- Holds the thin mast of a satellite and compass antenna upright on a drone's arm.
- Datum: the arm's axis, directly under the mast.
- Arm: carbon tube, 40 mm outside, not to be drilled here. The foot can be slid on from the tube's end before the arm is built up.
- A rubber grommet in the tube starts 10.5 mm inboard of the datum.
- Mast: 6 mm steel rod. Its lower end stands 24 mm above the axis, and it has a flat, 6 mm long, centred 6 mm up from that end. The flat must fix its direction.
- Load: 30 N by hand, in any direction, at the antenna's top, 125 mm above the axis.
- Exposed to spray, rinsing and blade vibration.
- One per drone, 200 a year.

The hand load across the arm tries to turn the foot round the tube with 30 x 0.125 = 3.8 N m. One M3 pinch screw at about 1 kN resists with 2 x 0.15 x 1,000 x 0.02 = 6 N m, so a plain split ring holds without a hole in the carbon. Along the arm, the same load tips the ring on the tube; that case is to be tested.

The ring is 46 mm across and bored 40.05 mm. It is 10 mm wide, so it ends 5 mm from the datum and clears the grommet. Below are two ears with the slit between them. Above is a boss, 15 mm wide, up to 36 mm. The mast stands 12 mm deep in its 6.1 mm seat, with about 4 mm of metal left over the tube. An M3 set screw, halfway down the seat, presses on the mast's flat and so fixes the compass's heading.

The piece is milled from flat 6061-T6 bar. Its profile is constant through the 10 mm, so one outline cut makes most of it.

The model, in CadQuery:

```python
"""Mast foot."""

import cadquery as cq

CLEAR = {3: 3.4, 4: 4.5, 5: 5.5}
LEAD_IN = 0.5
CLAMP_BORE = 40.05
SLIT = 1.5
MAST_BORE = 6.1
MAST_SEAT = 12
MAST_SET = 6
FOOT_D, FOOT_W, FOOT_TOP, FOOT_EAR, FOOT_PINCH, FOOT_EARS, FOOT_BOSS = 46, 10, 36, -33, -28.5, 10, 15


def hole(d, depth, z, plane="XZ"):
    """A cutter for a hole that starts on the Z axis at this height."""
    return cq.Workplane(plane, origin=(0, 0, z)).circle(d / 2).extrude(depth)


def mast_foot_body():
    """A ring with the mast's boss above and two ears below."""
    ring = cq.Workplane("YZ").circle(FOOT_D / 2).extrude(FOOT_W / 2, both=True)
    boss = cq.Workplane("XY").box(FOOT_W, FOOT_BOSS, FOOT_TOP, centered=(True, True, False))
    ears = (
        cq.Workplane("XY", origin=(0, 0, FOOT_EAR))
        .box(FOOT_W, FOOT_EARS, -FOOT_EAR, centered=(True, True, False))
    )
    return (
        ring.union(boss)
        .union(ears)
        .edges("|X")
        .filter(lambda e: FOOT_D / 2 - 2 < abs(e.Center().z) < FOOT_D / 2)
        .fillet(3.2)
    )


# A bore with a lead-in at each mouth
foot = (
    mast_foot_body()
    .cut(cq.Workplane("YZ").circle(CLAMP_BORE / 2).extrude(FOOT_W, both=True))
    .edges("%CIRCLE")
    .edges(cq.selectors.RadiusNthSelector(1))
    .chamfer(LEAD_IN)
)

slit = (
    cq.Workplane("XY", origin=(0, 0, FOOT_EAR))
    .box(2 * FOOT_W, SLIT, -FOOT_EAR, centered=(True, True, False))
)

result = (
    foot.cut(slit)
    .cut(hole(MAST_BORE, -MAST_SEAT, FOOT_TOP, "XY"))
    .cut(hole(3, FOOT_BOSS, FOOT_TOP - MAST_SEAT + MAST_SET))
    .cut(hole(CLEAR[3], FOOT_EARS, FOOT_PINCH))
    .cut(hole(3, -FOOT_EARS, FOOT_PINCH))
)
```
